A robot's wiring has to cross the shoulder hinge, which swings from −100° to +135°. The bundle is about 11 mm thick, with two 4 mm air hoses in it, and must not be bent tighter than 20 mm. I need a part that guides its moving length, so that it bends but never twists or snags.

Look along the hinge axis from outside, with the axis as origin. The part screws to three M3 threads at (−8, 44), (42, −96) and (−30, −96) mm. They are in bosses that stand 9 mm off the wall, so a cable tie can pass beneath the part. The bundle arrives at the left, near (−51, −24), and must be held before it starts to move. Its other end is tied to the arm 27 mm from the axis and goes round with it, then leaves through the hinge, so keep a 54 mm circle open there.

There is 18 mm of depth from the bosses to the cover. A flat lid goes on with the same screws. 1,500 a year.

I let the bundle wind and unwind in one plane, like a clock spring, so it only bends. The part is a shallow tray. Acetal lets the wires slide, and injection moulding forms walls, bosses and tie points in one piece.

The wall is 12 mm high, just over the bundle's thickness. It starts with a 42 mm radius round the top and widens below to a 48 mm bulb, where the spare loop hangs. At the right a 12 mm lane leads the fixed end in. The opening on the axis is 56 mm.

The bundle is tied at three places, at the left, at the top and at the mouth of the lane. Each has a slot and a 6 mm bridge for a cable tie.

The floor is 1.5 mm thick and the wall 2 mm, with 1° of draft and a 0.8 mm radius at the root. Three 7 mm bosses carry the lid. The tray is 13.5 mm deep, which leaves room for lid and screw heads.

The part in CadQuery (millimetres):

```python
"""J2 tray."""

import math
import cadquery as cq

FAR = 600
TRAY_R = 42
TRAY_LANE = 12
TRAY_DROP = 60
TRAY_FLOOR = 1.5
TRAY_WALL = 2
TRAY_H = 12
TRAY_EYE = 56
TRAY_BOSS = 7
TRAY_DRAFT = 1
TRAY_SCREWS = [(-8, 44), (42, -96), (-30, -96)]
TRAY_MOUTH = -26
TIE_SLOT = (2, 5)
TIE_BRIDGE = 6
TRAY_TIES = {"in": (-51, -24, 180), "top": (13, 50, 75), "fixed": (50, -6, 0)}  # x, y, the way out of the tray
TRAY_ROOT_R = 0.8
CLEARANCE = {2.5: 2.9, 3: 3.4, 4: 4.5, 5: 5.5, 6: 6.6, 8: 9}


def tray_spiral(line, by):
    """Carries on a line that lies so far outside the tray's inner face: over the top, round the bulb and up the lane."""
    r, bulb = TRAY_R + by, TRAY_R + TRAY_LANE / 2 + by
    return (
        line.lineTo(r, 0)
        .threePointArc((0, r), (-r, 0))
        .lineTo(-r, -TRAY_DROP)
        .threePointArc((TRAY_LANE / 2, -TRAY_DROP - bulb), (r + TRAY_LANE, -TRAY_DROP))
    )


def tray_blank(thickness):
    """Floor and lid have one outline."""
    outside, lane = TRAY_R + TRAY_WALL, TRAY_R + TRAY_WALL + TRAY_LANE
    start = cq.Workplane("XY").moveTo(outside + 0.5, -8)
    blank = (
        tray_spiral(start, TRAY_WALL + 0.5)
        .lineTo(lane + 0.5, TRAY_MOUTH + 6)
        .close()
        .extrude(thickness)
        .edges("|Z")
        .filter(lambda edge: TRAY_MOUTH < edge.Center().y < -7)
        .fillet(3)
    )
    bosses = cq.Workplane("XY").pushPoints(TRAY_SCREWS).circle(TRAY_BOSS / 2 + 0.5).extrude(thickness)
    return blank.union(bosses)


def wall_outline(z, inset):
    """The wall's closed outline at that level, moved inward by inset."""
    r, bulb = TRAY_R + inset, TRAY_R + TRAY_LANE / 2 + inset
    lane, end, corner = r + TRAY_LANE, TRAY_MOUTH - inset, 0.9 - inset
    start = cq.Workplane("XY", origin=(0, 0, z)).moveTo(TRAY_R + TRAY_WALL - inset, -1 + inset)
    return (
        tray_spiral(start, TRAY_WALL - inset)
        .lineTo(TRAY_R + TRAY_LANE + TRAY_WALL - inset, end - corner)
        .tangentArcPoint((-corner, corner))
        .lineTo(lane + corner, end)
        .tangentArcPoint((-corner, -corner))
        .lineTo(lane, -TRAY_DROP)
        .threePointArc((TRAY_LANE / 2, -TRAY_DROP - bulb), (-r, -TRAY_DROP))
        .lineTo(-r, 0)
        .threePointArc((0, r), (r, 0))
        .lineTo(r, -1 + inset)
        .close()
        .val()
    )


def rooted(wall, floor):
    """A wall on a wide floor of that thickness, with its root rounded."""
    root = cq.selectors.BoxSelector((-FAR / 2, -FAR / 2, floor - 0.01), (FAR / 2, FAR / 2, floor + 0.01))
    return (
        cq.Workplane("XY")
        .box(2 * FAR, 2 * FAR, floor, centered=(True, True, False))
        .union(wall)
        .edges(root)
        .fillet(TRAY_ROOT_R)
    )


top = TRAY_FLOOR + TRAY_H
shrink = TRAY_H * math.tan(math.radians(TRAY_DRAFT))
wall = cq.Workplane(obj=cq.Solid.makeLoft([wall_outline(TRAY_FLOOR, 0), wall_outline(top, shrink)], True))

ears = [cq.Location((x, y, 0), (0, 0, 1), way) for x, y, way in TRAY_TIES.values()]
ear_blank = (
    cq.Workplane("XY")
    .box(14 + TIE_BRIDGE / 2, 14, top + 1, centered=(False, True, False))
    .translate((-14, 0, 0))
    .edges("|Z")
    .fillet(2)
)
tie_slot = (
    cq.Workplane("XY")
    .box(*TIE_SLOT, TRAY_FLOOR, centered=(True, True, False))
    .edges("|Z")
    .fillet(0.5)
    .translate((-(TIE_BRIDGE + TIE_SLOT[0]) / 2, 0, 0))
)

boss = cq.Solid.makeCone(TRAY_BOSS / 2, TRAY_BOSS / 2 - shrink, TRAY_H)
bore = cq.Solid.makeCone(
    CLEARANCE[3] / 2, CLEARANCE[3] / 2 + top * math.tan(math.radians(TRAY_DRAFT / 2)), top
)

part = tray_blank(top + 1)
for ear in ears:
    part = part.union(cq.Workplane(obj=ear_blank.val().moved(ear)))
part = part.intersect(rooted(wall, TRAY_FLOOR))
for x, y in TRAY_SCREWS:
    part = part.union(cq.Workplane(obj=boss.translate(cq.Vector(x, y, TRAY_FLOOR))))
for x, y in TRAY_SCREWS:
    part = part.cut(cq.Workplane(obj=bore.translate(cq.Vector(x, y, 0))))
for ear in ears:
    part = part.cut(cq.Workplane(obj=tie_slot.val().moved(ear)))
part = part.cut(cq.Workplane("XY").circle(TRAY_EYE / 2).extrude(top))

result = part
```
